Requirements for the end piece of a live connector pin:
- Job: keep a finger that reaches into the open connector off the metal at the pin's end (up to 450 V), and lead the pin into its socket.
- Pin: brass, 4 mm in diameter, with a flat end and an axial hole 2 mm across and 4 mm deep.
- Socket: a plastic lip with an opening of 4.3 mm, then sprung fingers with a mouth of 3.7 mm, which the piece must spread. Pin and socket can be 0.3 mm out of line as they meet; the plug that holds the pin floats, so the piece can push it into line.
- Room: the pin's end lies 5.5 mm inside the mouth of its cavity, and the piece must stay inside too.
- It must not come off when the pin is pulled out.
- Outdoor temperatures, -15 to 50 °C.
- Quantity: 60,000 a year.

The piece must insulate and also push spring fingers apart without giving way, so I choose glass-filled nylon in a flame-retardant grade, injection moulded.

The nose is 3 long, which leaves it 2.5 inside the cavity's mouth. It starts at 2 across, well inside the 4.3 opening even when 0.3 out of line, and widens to the pin's 4 over 2.5. The fingers, at 3.7, therefore open on the cone. The pin has only 0.15 all round in the lip's opening, so the cone also pushes the floating plug into line. The last 0.5 is straight and flush with the pin, so there is no step for them to catch on as the pin is drawn out.

A peg 1.88 across and 3.5 long goes into the hole. It leaves 0.06 all round for epoxy, and 0.5 at the bottom for the surplus and the gate's stub. With that play the nose could set 0.06 off centre and leave a step, so a close PTFE sleeve over pin and nose holds them in line until the epoxy is hard. The mould parts at the shoulder between nose and peg, and the gate is on the peg's end, so the only mark on the sliding surface is the flash round its rear edge. The fingers would rub on that, so the pieces are tumbled to take it off before they are glued in.

The part in CadQuery (millimetres):

```python
"""Pin tip. It keeps a finger from the end of a live pin, and leads the pin into its socket."""

import cadquery as cq

POWER_PIN = 4
TIP_L, TIP_PEG, TIP_PLAY = 3, (2, 4), 0.12  # the tip is bonded into its pin with epoxy


def turned(profile):
    """A round piece from its outline (radius, z), which runs from end to end."""
    return (
        cq.Workplane("XZ")
        .polyline([(0, profile[0][1]), *profile, (0, profile[-1][1])])
        .close()
        .revolve(360, (0, 0, 0), (0, 1, 0))
    )


r, peg, long = POWER_PIN / 2, (TIP_PEG[0] - TIP_PLAY) / 2, TIP_PEG[1] - 0.5
tip = turned([(r / 2, TIP_L), (r, 0.5), (r, 0), (peg, 0), (peg, 0.5 - long), (peg - 0.2, -long)])

result = tip
```
